Design the upper disc of a radial fan wheel. It ties the blades together and forms the eye through which air enters.

Datum: the wheel's axis, and the plane of the blades' upper edges; mm.
- The wheel is 380 across.
- Nine blades, 40° apart, 1.21 thick, reach from radius 127 to 188. Each follows an arc of radius 190 whose centre is 87 from the axis, and trails as it runs outward.
- Each blade has four upright tabs, 8 wide, at radii 136, 150, 165 and 180. They are the only hold on this part.
- A fixed inlet throat, 223.8 across outside, comes down the axis and ends 18.1 above the datum plane. It must dip into the eye with a running gap of 2 to 3.

The wheel turns clockwise, seen from above, at up to 1350 rpm, in air of 0 to 40 °C, and is balanced after assembly. We need 2,000 a year.

The eye needs a collar round the fixed throat, and the blades need a flat ring, so the shroud is a flanged disc. It is drawn from 1.21 mm aluminium 5052, which is light and soft enough to draw.

- The collar is 228.8 mm across inside. That leaves 2.5 mm round the throat and limits the air leaking back.
- It rises 23 mm, so the throat dips in by 4.9 mm, all within the collar's straight part.
- The bend between collar and disc has a mean radius of 14 mm. It turns the incoming air outward without a sharp edge.
- The bend ends at radius 129 and the first slots begin at about 133, so every tab is staked on flat metal.
- The 36 slots are 8.3 x 1.5 mm, 0.15 mm of play all round, so all blades enter together.

At the rim the speed is π x 0.38 x 22.5 = 27 m/s. The hoop stress is about 2,700 x 27² = 2 MPa.

CAD program (FreeCAD, mm):

```python
"""Shroud."""

from math import acos, degrees, sqrt

import FreeCAD as App
import Part
from FreeCAD import Vector

SHEET = 0.91
WHEEL_D = 380
BLADE_T = 1.21
BLADES = 9
BLADE_IN, BLADE_OUT, BLADE_R, BLADE_CENTRE = 127, 188, 190, 87  # blade angles of 22 and 27 degrees
TAB_W = 8
TAB_PLAY = 0.15
TABS_AT = (0.16, 0.4, 0.64, 0.88)
EYE_GAP = 2.5
EYE_BEND = 14
EYE_H = 23
THROAT_D = 222
EYE_D = THROAT_D + 2 * (SHEET + EYE_GAP)


def turn_and_move(angle, x):
    """A turn about Z, then a move along the turned X."""
    rotation = App.Rotation(Vector(0, 0, 1), angle)
    return App.Placement(rotation.multVec(Vector(x, 0, 0)), rotation)


def ring_of(pcd, count):
    return [turn_and_move(360 * k / count, pcd / 2) for k in range(count)]


def bend(centre, radius):
    """Start, middle and end of a quarter bend, from the flat up to the eye."""
    return (
        centre + Vector(0, 0, -radius),
        centre + Vector(-radius / sqrt(2), 0, -radius / sqrt(2)),
        centre + Vector(-radius, 0, 0),
    )


def blade_angle(r):
    """Where the blade's arc reaches the radius r, as an angle about the arc's own centre."""
    return -degrees(acos((r * r - BLADE_R ** 2 - BLADE_CENTRE ** 2) / (2 * BLADE_R * BLADE_CENTRE)))


BLADE_FROM, BLADE_ARC = blade_angle(BLADE_IN), blade_angle(BLADE_OUT) - blade_angle(BLADE_IN)
blade_places = [place * turn_and_move(BLADE_FROM, 0) for place in ring_of(2 * BLADE_CENTRE, BLADES)]
tab_places = [turn_and_move(BLADE_ARC * share, BLADE_R) for share in TABS_AT]
slot_places = [blade * tab for blade in blade_places for tab in tab_places]
SLOT = (BLADE_T + 2 * TAB_PLAY, TAB_W + 2 * TAB_PLAY)

# Section of the sheet; EYE_BEND is the radius of its middle
bend_centre = Vector((EYE_D + BLADE_T) / 2 + EYE_BEND, 0, BLADE_T / 2 + EYE_BEND)
under = bend(bend_centre, EYE_BEND + BLADE_T / 2)
over = bend(bend_centre, EYE_BEND - BLADE_T / 2)
rim_bottom = Vector(WHEEL_D / 2, 0, 0)
rim_top = Vector(WHEEL_D / 2, 0, BLADE_T)
eye_inner = Vector(EYE_D / 2, 0, EYE_H)
eye_outer = Vector(EYE_D / 2 + BLADE_T, 0, EYE_H)
section = Part.Wire([
    Part.makeLine(rim_bottom, under[0]),
    Part.Arc(*under).toShape(),
    Part.makeLine(under[2], eye_inner),
    Part.makeLine(eye_inner, eye_outer),
    Part.makeLine(eye_outer, over[2]),
    Part.Arc(*reversed(over)).toShape(),
    Part.makeLine(over[0], rim_top),
    Part.makeLine(rim_top, rim_bottom),
])
shroud = Part.Face(section).revolve(Vector(0, 0, 0), Vector(0, 0, 1), 360)

slot = Part.makeBox(*SLOT, 4 * BLADE_T, Vector(-SLOT[0] / 2, -SLOT[1] / 2, -2 * BLADE_T))
shroud = shroud.cut([slot.transformed(place.toMatrix()) for place in slot_places])

result = shroud
Part.show(result)
```
